- Holds the two bearings of a horizontal spindle that turns a jaw head through 180 degrees.
- Datum: the rear face of a 19 mm upright plate, on the spindle's axis. The plate has a 110 mm bore and four M8 threads on a 134 mm circle, at 45 degrees.
- Bearings: two sealed 6208, 80 mm outside and 18 mm wide, with a 68 mm spacer between them. The front bearing's rear face lies in the datum plane.
- The spindle is 50 mm across where it leaves the front bearing.
- Bearings go in from the rear. A ring, 72 mm inside, holds them there with four M5 screws on a 95 mm circle.
- Load: a 42 kg head, centred about 320 mm ahead of the front bearing. A gear 44 mm behind the rear bearing briefly adds 1.5 kN.
- The inner rings are pressed on the spindle. 60 a year.

The overhung head loads both bearings. Its 410 N at 320 mm, over 86 mm between bearing centres, gives 1.5 kN at the rear and 1.9 kN at the front. The gear briefly adds 2.3 kN at the rear. Both bearings must be in line to carry that well, so their seats are one straight bore, 80.02 by 104 mm, turned in one holding. The outer rings slide in it, as the inner ones are pressed.

At the front a 5 mm lip, 72 mm inside, stops the stack and clears the spindle. At the rear the barrel is 110 mm outside. Its 15 mm wall leaves 5 mm of steel on each side of the M5 threads.

A 109.9 mm spigot passes through the plate's bore and centres the housing. The 156 mm flange, 14 mm thick, takes the four M8 screws. I turn it from C45 tube, because a solid bar would lose most of its core as chips.

CAD program (CadQuery, mm):

```python
"""Spindle housing. Its axis is Z: Z = 0 is the rear face of the upright plate, and +Z points to the rear."""

import math
import cadquery as cq

LEAD_IN = 0.5
PITCH = {3: 0.5, 4: 0.7, 5: 0.8, 6: 1, 8: 1.25, 10: 1.5, 12: 1.75, 16: 2, 20: 2.5}  # ISO 261
CLEAR = {3: 3.4, 4: 4.5, 5: 5.5, 6: 6.6, 8: 9, 10: 11, 12: 13.5, 16: 17.5, 20: 22}  # ISO 273
BEARING_SLIP = 0.02


def polar(radius, angle):
    return (radius * math.cos(math.radians(angle)), radius * math.sin(math.radians(angle)))


def ring(diameter, count, start=45):
    return [polar(diameter / 2, start + 360 * k / count) for k in range(count)]


BARREL_D, BARREL_NOSE, BARREL_L, BARREL_FLANGE = 110, 23, 86, 14
BARREL_SCREWS, BARREL_RING_SCREWS = ring(134, 4), ring(95, 4, 0)
SPACER_L = 68


def turned(profile):
    """A solid turned about Z from a profile (diameter, z)."""
    return (
        cq.Workplane("XZ")
        .polyline([(d / 2, z) for d, z in profile])
        .close()
        .revolve(360, (0, 0, 0), (0, 1, 0))
    )


def blind_tap(size, depth):
    """The cutter of a tapped hole, drilled three pitches deeper than its thread."""
    core, drilled = round(size - PITCH[size] + 0.01, 1), depth + 3 * PITCH[size]
    point = core / 2 / math.tan(math.radians(59))
    return turned([(0, 0), (size, 0), (size, -depth), (core, -depth), (core, -drilled), (0, -drilled - point)])


FRONT_BEARING = BARREL_L - SPACER_L - 36
SPINDLE_HOUSING = [(72, -BARREL_NOSE), (BARREL_D - 0.1, -BARREL_NOSE), (BARREL_D - 0.1, 0), (156, 0),
                   (156, BARREL_FLANGE), (BARREL_D, BARREL_FLANGE), (BARREL_D, BARREL_L), (80 + BEARING_SLIP, BARREL_L),
                   (80 + BEARING_SLIP, FRONT_BEARING), (72, FRONT_BEARING)]

SMALLEST, LARGEST = cq.selectors.RadiusNthSelector(0), cq.selectors.RadiusNthSelector(-1)

# Lead-ins: the nose bore, the flange rim, the rear face and the outside of the nose
housing = (
    turned(SPINDLE_HOUSING)
    .edges("%CIRCLE").edges(SMALLEST).chamfer(LEAD_IN)
    .edges("%CIRCLE").edges(LARGEST).chamfer(LEAD_IN)
    .faces(">Z").edges("%CIRCLE").chamfer(LEAD_IN)
    .faces("<Z").edges("%CIRCLE").edges(LARGEST).chamfer(LEAD_IN)
)

# Clearance holes through the flange
housing = housing.cut(
    cq.Workplane("XY").pushPoints(BARREL_SCREWS).circle(CLEAR[8] / 2).extrude(BARREL_FLANGE)
)

# Tapped holes in the rear face; a thread is drawn at its major diameter
housing = housing.cut(
    cq.Workplane("XY", origin=(0, 0, BARREL_L))
    .pushPoints(BARREL_RING_SCREWS)
    .eachpoint(blind_tap(5, 12).val(), True)
    .combine()
)

result = housing
```
